A vacuum hose runs up the outside of a robot arm. It needs a fixed point on the column's plastic cover, so that the loop above it swings with the arm while the part below stays still.

Requirements, with x along the hose and z out from the cover's flat face:

- The hose is polyurethane, 6 mm outside, and runs along y = 0.
- The cover has holes for 2.9 mm tapping screws at x = 29 and x = −35, each at y = ±13. The screws are 9.5 mm long and the holes 7.5 mm deep.
- The hose is pressed in and pulled out by hand, without tools or loose pieces.
- It must not be pinched shut or rub on an edge of the cover.
- Indoors, within reach of people: no sharp outer edges.
- Yearly need: 200.

The soft hose can squeeze its way in, so the clip itself may be stiff, and PA12 is tough enough for it. Laser sintering makes clip and plate in one piece without a mould.

The plate is 3 mm thick, which leaves 6.5 mm of each screw for the cover's 7.5 mm holes. It is 92 mm long, tapers from 70 to 50 mm in width, and has four 3.3 mm holes. Its corners are rounded 16 mm and its upper edge 1 mm.

A block 36 mm long and 16 mm wide holds the hose in a 5.6 mm bore. The slot above the bore is 4 mm wide: the hose flattens by 2 mm to enter and then can't fall out. The bore's axis is 8 mm above the cover, which keeps the hose 2 mm clear of the plate. The block's top edges are rounded 3 mm.

A bore as wide as the hose wouldn't grip it: the swinging loop could pull the hose through lengthwise, and the point wouldn't be fixed. The bore of 5.6 mm squeezes the hose by 0.4 mm, which holds it and leaves it well open. Left square, the slot's upper edges and the bore's two ends would be sharp, in reach of hands and where the hose bends; they are rounded 1 mm.

The part in CadQuery (millimetres):

```python
"""Cable clamp plate."""

import math

import cadquery as cq

CLAMP_SCREWS = [(u, v) for u in (29, -35) for v in (13, -13)]

HOSE, SQUEEZE = 6, 0.4  # the bore is narrower than the hose by the squeeze, and grips it

bore_radius = (HOSE - SQUEEZE) / 2
slot_bottom = 8 + math.sqrt(bore_radius**2 - 2**2)  # where slot and bore meet

plate = (
    cq.Workplane("XY")
    .polyline([(-46, -35), (46, -25), (46, 25), (-46, 35)])
    .close()
    .extrude(3)
    .edges("|Z")
    .fillet(16)
    .faces(">Z")
    .edges()
    .fillet(1)
)

block = (
    cq.Workplane("XY", origin=(22, 0, 1))
    .rect(36, 16)
    .extrude(13)
    .edges("|Z")
    .fillet(4)
    .faces(">Z")
    .edges()
    .fillet(3)
)

# bore and slot in one profile
channel = (
    cq.Workplane("YZ")
    .moveTo(-2, 15)
    .lineTo(-2, slot_bottom)
    .threePointArc((0, 8 - bore_radius), (2, slot_bottom))
    .lineTo(2, 15)
    .close()
    .extrude(45)
)

screws = cq.Workplane("XY", origin=(0, 0, -1)).pushPoints(CLAMP_SCREWS).circle(3.3 / 2).extrude(6)

plate = plate.union(block).cut(channel).cut(screws)

# the slot's outer edges and the bore's ends; the two long edges where slot and bore meet stay, and keep the hose in
result = (
    plate.edges()
    .filter(lambda e: abs(e.Center().y) < 2.5 and e.Center().z > 4 and e.Length() < 35)
    .fillet(1)
)
```
